We need the link that hangs an overhead crane bridge from one of its trolleys.

Take the bridge plate's top face and the trolley's vertical axis as datum. The trolley ends in a flat boss 80 mm above that face, with an M20 thread 36 mm deep, pointing down. The bridge plate takes two M12 screws, 75 mm to each side of the axis. The M20 bolt goes in from below before the bridge is raised.

A 5 mm safety rope hangs from the trolley and must also catch this part if the bolt fails.

Allow for 7.4 kN straight down: at the middle runway, the bridge's loaded long span levers against its short one. Indoors, two shifts. 72 a year.

The part has to bridge an 80 mm gap and leave room for a bolt head inside, so a folded hat does it in one piece. It is laser-cut from 8 mm S355, bent four times and zinc plated; no weld lies in the load path.

The hat is 80 mm wide and 80 mm inside, which leaves a flat of 50 mm between the 15 mm bend radii for the M20 head. The feet reach 105 mm from the axis and take the M12 screws at 75 mm.

With the top treated as a simple beam between the legs' middles, 7,400 x 88 / 4 = 163 N m. The section beside the 22 mm hole has (80 - 22) x 8² / 6 = 619 mm³, so it sees 263 MPa, about three quarters of the yield stress.

A 12 mm hole through both legs at half height takes the safety rope.

CAD program (CadQuery, mm):

```python
"""Trolley hat."""

import cadquery as cq

CLEAR = {4: 4.5, 5: 5.5, 6: 6.6, 8: 9, 10: 11, 12: 13.5, 16: 17.5, 20: 22}
BEND_RADIUS = {1.5: 1.5, 2: 2, 3: 4, 4: 4, 5: 5, 6: 8, 8: 15}  # inside, by thickness
RAIL_H = 220
TROLLEY_DROP = 90
EYE_D = 12
LONG_PITCH = 150
RUNWAY_Z = 4880
GIRDER_Z = 4480
GIRDER_TOP = GIRDER_Z + RAIL_H
TIE_T, HAT_T, HAT_W = 10, 8, 80
HAT_H = RUNWAY_Z - TROLLEY_DROP - GIRDER_TOP - TIE_T


def bends(corners):
    """A filter for the edges across the sheet at the (x, z) corners, on both sides of the hat."""
    return lambda e: (round(abs(e.Center().x)), round(e.Center().z)) in corners


def make_trolley_hat():
    top = HAT_H - HAT_T
    inside, outside = 40, 40 + HAT_T
    r = BEND_RADIUS[HAT_T]
    section = [
        (-105, 0), (-inside, 0), (-inside, top), (inside, top), (inside, 0), (105, 0),
        (105, HAT_T), (outside, HAT_T), (outside, HAT_H), (-outside, HAT_H), (-outside, HAT_T), (-105, HAT_T),
    ]
    hat = cq.Workplane("XZ").polyline(section).close().extrude(HAT_W / 2, both=True)
    hat = hat.edges("|Y").filter(bends([(inside, 0), (outside, HAT_H)])).fillet(r + HAT_T)
    hat = hat.edges("|Y").filter(bends([(inside, top), (outside, HAT_T)])).fillet(r)
    return (
        hat.copyWorkplane(cq.Workplane("XY", origin=(0, 0, HAT_H)))
        .pushPoints([(x, 0) for x in (-LONG_PITCH / 2, LONG_PITCH / 2)])
        .hole(CLEAR[12])
        .copyWorkplane(cq.Workplane("XY", origin=(0, 0, HAT_H)))
        .pushPoints([(0, 0)])
        .hole(CLEAR[20])
        .copyWorkplane(cq.Workplane("YZ", origin=(50, 0, HAT_H / 2)))
        .pushPoints([(0, 0)])
        .hole(EYE_D, 100)  # for the safety rope
    )


result = make_trolley_hat()
```
